A camera column is bolted into a robot's steel frame and has its lifting motor hanging underneath. It needs a shelf to stand on.

- The shelf is fixed for good between two mild steel walls, 220 mm apart.
- From the column's axis, the foot's 9 mm holes lie at x = ±68, y = ±40. The foot is 160 by 116 and 8 thick, held by M8 × 16 screws from above; there is no access for nuts.
- Column and motor are lowered in as one unit. The motor's housing is 74 in diameter, the motor 57 square, and a cable passes at y = −41, within 4 mm of that point.
- Braking tips the column with 40 N m.
- Quantity: 200 a year.

Steel walls call for a steel shelf, welded in at both ends. A flat plate does it: laser-cut, 220 by 124, which gives the foot 4 mm of support to spare in front and behind.

The screws settle the thickness. M8 × 16 through an 8 mm foot leaves 8 mm of thread, so I make the plate 8 thick and tap it right through. That gives a full diameter of engagement without nuts.

The opening is 90 by 96 with 10 mm corners. The 74 mm housing and the motor drop through it, and the cable clears its edge by 3 mm.

Tipping puts 40/0.08 = 500 N on a pair of screws, 250 on each, 42 mm from the wall. Spread over half the shelf's depth, that bends the plate with about 16 MPa.

The part in CadQuery (millimetres):

```python
"""Lift shelf."""

import cadquery as cq

TUB_X = 110
FOOT = (160, 116, 8)
FOOT_BOLTS = (136, 80)

LIFT_SHELF_T = 8

result = (
    cq.Workplane("XY")
    .box(2 * TUB_X, FOOT[1] + 8, LIFT_SHELF_T, centered=(True, True, False))
    .edges("|Z")
    .fillet(1)
    .cut(
        cq.Workplane("XY")
        .rect(90, 96)
        .extrude(LIFT_SHELF_T)
        .edges("|Z")
        .fillet(10)
    )
    .faces(">Z")
    .workplane(origin=(0, 0, LIFT_SHELF_T))
    .rarray(*FOOT_BOLTS, 2, 2)
    .hole(8)
)
```
